A robot's turret must turn 180° either way from its middle and then meet a hard stop. A fixed stop would take its own width out of the full turn, so this piece swings aside between turret and base.

Datum is its pivot, a 6 mm spring pin that lies radially, 168 mm from the turret's axis.

- It hangs in a turret pocket 62 mm long in the direction of travel and 17 mm wide. The pocket's roof is 11 mm above the pivot and its mouth 29 mm below.
- The base's dog is 18 mm wide at its foot and tapers to 16 mm at the top, where it meets the piece. Its top is 33 mm below the pivot, rounded 3 mm.
- The dog pushes the piece against either end of the pocket, which must then take the load.
- Waist torque peaks at 1,300 N m, or 7.7 kN at this radius.
- It must drop back by its own weight, in dust.
- 200 a year.

A plain round pin does this job, since it meets dog and pocket alike on both sides. It is turned from pre-hardened 42CrMo4, cross-drilled and blackened.

At 16 mm diameter it has 0.5 mm of play each side in the pocket. It reaches 45 mm below the pivot and only 7 mm above, so it hangs upright by itself and then clears the roof by 4 mm. Fully swung, its upper corner still clears it by 0.9 mm. When the dog has swung it by 36°, it leans on the pocket's mouth 42 mm from the pivot, and its tip still reaches about 8 mm below the dog's top.

The dog's rounded edge presses on the other side, about 5 mm nearer the pivot, with 7.7 / cos 36° = 9.5 kN square to the pin. The mouth takes 8.3 kN of that: 8.3 kN × 5.2 mm = 43 N m, and on a section modulus of 402 mm³ that is 107 MPa. A blow at full speed adds to this and has to be tested. The 6.2 mm cross hole turns freely on the pivot, which carries only a part of the force.

The model, in build123d:

```python
"""Waist stop pin."""

import math
from collections import namedtuple
from build123d import *

STOCK = 3  # machining allowance on castings
LEAD = 0.5  # lead-in chamfer
PITCH = {3: 0.5, 4: 0.7, 5: 0.8, 6: 1, 8: 1.25, 10: 1.5, 12: 1.75, 16: 2}
STOP_PIN = (16, 45, 7)


def point(axis, level, u=0, v=0):
    return Vector({"X": (level, u, v), "Y": (u, level, v), "Z": (u, v, level)}[axis[-1]])


def sign(way):
    return -1 if way[0] == "-" else 1


def toward(way):
    return point(way, sign(way))


def seat(way, level, at=(0, 0), turn=0):
    """The place of a part whose own z points that way; its own x lies along u, turned toward v."""
    return Location(Plane(point(way, level, *at), x_dir=point(way, 0, *polar(1, turn)), z_dir=toward(way)))


def polar(radius, angle, about=(0, 0)):
    return about[0] + radius * math.cos(math.radians(angle)), about[1] + radius * math.sin(math.radians(angle))


def both(value):
    return -value, value


def outline(corners):
    turning = sum(a[0] * b[1] - a[1] * b[0] for a, b in zip(corners, corners[1:] + corners[:1]))
    with BuildSketch() as sketch:
        Polygon(*[c[:2] for c in corners[::1 if turning > 0 else -1]], align=None)
        for u, v, radius in (c for c in corners if len(c) > 2 and c[2]):
            fillet(sketch.vertices().sort_by_distance((u, v, 0))[0], radius)
    return sketch.sketch


def oblong(us, vs, radius=0):
    return outline([(us[0], vs[0], radius), (us[1], vs[0], radius), (us[1], vs[1], radius), (us[0], vs[1], radius)])


def slab(axis, start, end, sketch, draft=0, edge=0, mode=Mode.ADD):
    """Extrudes a sketch along an axis, with draft, and rounds the far edge."""
    way = point(axis, end - start)
    plane = {"X": Plane.YZ.offset(start), "Y": Plane.XZ.offset(-start), "Z": Plane.XY.offset(start)}[axis]
    solids = []
    for face in (plane * sketch).faces():
        face = face if face.normal_at().dot(way) > 0 else -face
        solid = Solid.extrude(face, way)
        if draft:
            sides = [f for f in solid.faces() if abs(f.normal_at().dot(way.normalized())) < 0.01]
            solid = solid.draft(sides, Plane(plane.origin, z_dir=way), draft)
        if edge:
            solid = solid.fillet(edge, solid.faces().sort_by(Axis((0, 0, 0), way))[-1].edges())
        solids.append(solid)
    add(solids, mode=mode)


def spun(corners, axis="Z", at=(0, 0), mode=Mode.ADD):
    """Revolves an outline of (radius, place along the axis)."""
    solid = Solid.revolve((Plane.XZ * outline(corners)).face(), 360, Axis.Z)
    add(seat("+" + axis, 0, at) * solid, mode=mode)


def contour(steps, inside=False, lead=LEAD, mouths=(0, 0)):
    """The (radius, z) corners of a stepped shaft or bore, with a chamfer on each edge that stands out, or a radius at a mouth. A gap between two steps is a cone."""
    out, corners = -1 if inside else 1, []
    for k, (diameter, start, end) in enumerate(steps):
        r = diameter / 2
        proud = [lead and start != end and (not 0 <= n < len(steps) or out * (diameter - steps[n][0]) > 3 * lead and z in steps[n][1:]) for n, z in ((k - 1, start), (k + 1, end))]
        corners += [(r - out * lead, start), (r, start + lead)] if proud[0] else [(r, start)]
        corners += [(r, end - lead), (r - out * lead, end)] if proud[1] else [(r, end)]
    if mouths[0]:
        corners[:2] = [(steps[0][0] / 2, steps[0][1], mouths[0])]
    if mouths[1]:
        corners[-2:] = [(steps[-1][0] / 2, steps[-1][2], mouths[1])]
    return list(dict.fromkeys(corners))


def turned(outside, inside=(), lead=LEAD, mode=Mode.ADD, mouths=(0, 0)):
    bore = contour(inside, True, lead, mouths) if inside else [(0, outside[0][1]), (0, outside[-1][2])]
    spun(contour(outside, False, lead) + bore[::-1], mode=mode)


Cut = namedtuple("Cut", "kind way level spots size depth through", defaults=((), 0, 0, False))


def drilled(way, level, spots, diameter, depth, through=True):
    return [Cut("drill", way, level, spots, diameter, depth, through)]


def cut_solids(cut):
    """What a feature takes away."""
    kind, way, level, spots, size, depth, through = cut
    with BuildPart() as part:
        if kind == "face":
            slab(way[1], level, level + sign(way) * 10 * STOCK, oblong(both(3000), both(3000)))
        elif isinstance(size, tuple):
            for u, v in spots:
                slab(way[1], level, level - sign(way) * depth, oblong((u - size[0] / 2, u + size[0] / 2), (v - size[1] / 2, v + size[1] / 2), size[2]))
        else:
            r = size / 2
            mouth = [(r + LEAD, 0), (r, -LEAD)] if kind in ("bore", "ream") else [(r, 0)]
            core, more = (r - PITCH[size] / 2, 2 * PITCH[size]) if kind == "tap" else (r - 0.1, 1)
            floor = [(0, -depth - r * math.tan(math.radians(31)) * (kind == "drill" and not through))]
            if kind in ("tap", "ream") and not through:
                floor = [(core, -depth), (core, -depth - more), (0, -depth - more - core * math.tan(math.radians(20)))]
            hole = Solid.revolve((Plane.XZ * outline([(0, 0), *mouth, (r, -depth), *floor])).face(), 360, Axis.Z)
            return [seat(way, level, spot) * hole for spot in spots]
    return part.solids()


def machine(cuts):
    for cut in cuts:
        add(cut_solids(cut), mode=Mode.SUBTRACT)


Turning = namedtuple("Turning", "outside inside cuts mouths", defaults=((), (), (0, 0)))
WAIST_STOP_PIN = Turning([(STOP_PIN[0], -STOP_PIN[1], STOP_PIN[2])], (), drilled("+Y", STOP_PIN[0] / 2, [(0, 0)], 6.2, STOP_PIN[0]))
sizes = WAIST_STOP_PIN

with BuildPart() as part:
    turned(sizes.outside, sizes.inside, mouths=sizes.mouths)
    machine(sizes.cuts)

result = part.part
```
